This part joins a robot's upper arm tube to a joint housing, and 50 are needed a year. Measured from the end face of the housing's neck, the neck is 110 mm outside with a 98 mm socket 13 mm deep, eight radial M4 clearance holes 6 mm down (every 45°, first at 22.5°), and two slots for 5 mm dowels centred 4 mm down at 90° and 225°; the tube, 86 mm outside and bored to 81 mm for 23 mm, begins 28 mm beyond that face. The joint must carry 212 N m in bending or in torsion indoors, go together one way only, come apart for service at the housing but never at the tube, and leave at least 60 mm clear for leads.

Every working surface is round about one axis, so I turn it from 6061 bar. A 97.97 mm spigot, 12 mm long, enters the socket, and a 110 mm flange stops on the neck's face. Eight tapped M4 holes take the radial screws.

Two reamed holes take dowels that stand out into the slots. At 212 N m each carries about 2.2 kN, or 110 MPa in shear. Their uneven angles set the one way of fitting.

The outside narrows from 110 to 86 mm and blends into the tube with a 14 mm radius. Since the tube never comes off, I bond it on an 80.88 mm seat, 22 mm long. The bond sees 212,000 / 40.5 / (π × 81 × 22) = 0.9 MPa in torsion. A 74 mm bore passes the leads and leaves 12 mm of wall for the threads.

The part in build123d (millimetres):

```python
"""Upper arm end. z = 0 is the plane of the radial screws, 6 mm inside the end face of the housing's neck; +z points to the tube."""

from types import SimpleNamespace
from build123d import *

LEAD = 0.5
RING_PLAY = 0.03
TUBE_BOND = 0.12
SNUG = 0.02
POINT, REAM_STOCK = 0.3, 0.2  # the length of a 118 degree drill's point, times its diameter, and what a drill leaves for the reamer


def columns(**table):
    """One set of named sizes for each column of a table."""
    return [SimpleNamespace(**dict(zip(table, column))) for column in zip(*table.values())]


LARGE_RING, FOREARM_RING, SMALL_RING = RINGS = columns(
    band=(14, 14, 8),
    band_d=(116, 100, 77),
    neck=(110, 94, 72),  # under the band
    socket=(98, 82, 62),
    lip=(6, 6, 5.5),  # the neck's end face
    spigot=(12, 12, 8.5),
    room=(94, 78, 59),  # the cored passage behind the socket
    screw=(4, 4, 3),
    screw_length=(12, 12, 10),
    screws=(8, 8, 8),
    screw_z=(0, 0, 0.8),
    pin=(5, 5, 3),  # twice as long as thick, and half of it in the spigot
    pin_z=(2, 2, 2.5),
)
PIN_ANGLES = (90, 225)
UPPER_TUBE = 86
TUBE_WALL = 3
SEAT_WALL = 2.5
FLARE = 28
FLARE_END = 34
FLARE_RADIUS = 14
TUBE_SPIGOT = 22
DOWN = (Align.CENTER, Align.CENTER, Align.MAX)


def section(*corners):
    """Half the section of a round piece, from corners (diameter, z). A third number chamfers the corner, or rounds it if negative."""
    with BuildSketch(Plane.XZ) as half:
        Polygon(*[(d / 2, z) for d, z, *_ in corners], align=None)
        for d, z, size in (c for c in corners if len(c) == 3):
            corner = half.vertices().sort_by_distance((d / 2, z, 0))[0]
            if size > 0:
                chamfer(corner, size)
            else:
                fillet(corner, -size)
    return half.sketch


def drill(places, d, depth):
    """Holes that go in against each place's z."""
    with Locations(*places):
        Cylinder(d / 2, depth, align=DOWN, mode=Mode.SUBTRACT)


def radial(angle, radius, z):
    """A place on a round wall, with its z pointing outward."""
    return Rot(0, 0, angle) * Pos(radius, 0, z) * Rot(0, 90, 0)


def ring_seats(ring, d):
    """The places of a ring's radial screws, on the diameter d."""
    return [radial((k + 0.5) * 360 / ring.screws, d / 2, ring.screw_z) for k in range(ring.screws)]


def pin_seats(ring):
    """Where a ring's dowels enter the spigot."""
    return [radial(angle, ring.socket / 2, ring.pin_z) for angle in PIN_ANGLES]


def pin_holes(ring):
    """Reamed; they end in the drill's point."""
    d, under = ring.pin - SNUG, ring.pin - REAM_STOCK
    hole = section((0, 1), (d, 1), (d, -ring.pin), (under, -ring.pin), (0, -ring.pin - POINT * under))
    for seat in pin_seats(ring):
        revolve(seat * hole, Axis(Plane(seat).origin, Plane(seat).z_dir), mode=Mode.SUBTRACT)


def spigot_holes(ring, bore):
    drill(ring_seats(ring, ring.socket), ring.screw, (ring.socket - bore) / 2 + 1)
    pin_holes(ring)


ring = LARGE_RING
tube = UPPER_TUBE

foot, seat, bore = ring.lip - ring.spigot, tube - 2 * SEAT_WALL - TUBE_BOND, tube - 4 * TUBE_WALL
with BuildPart() as part:
    revolve(section((bore, foot, 1), (ring.socket - RING_PLAY, foot, LEAD), (ring.socket - RING_PLAY, ring.lip), (ring.neck, ring.lip, 0.3), (ring.neck, ring.lip + 3),
                    (tube, FLARE, -FLARE_RADIUS), (tube, FLARE_END), (seat, FLARE_END), (seat, FLARE_END + TUBE_SPIGOT, LEAD), (bore, FLARE_END + TUBE_SPIGOT, 1)))
    spigot_holes(ring, bore)

result = part.part
```
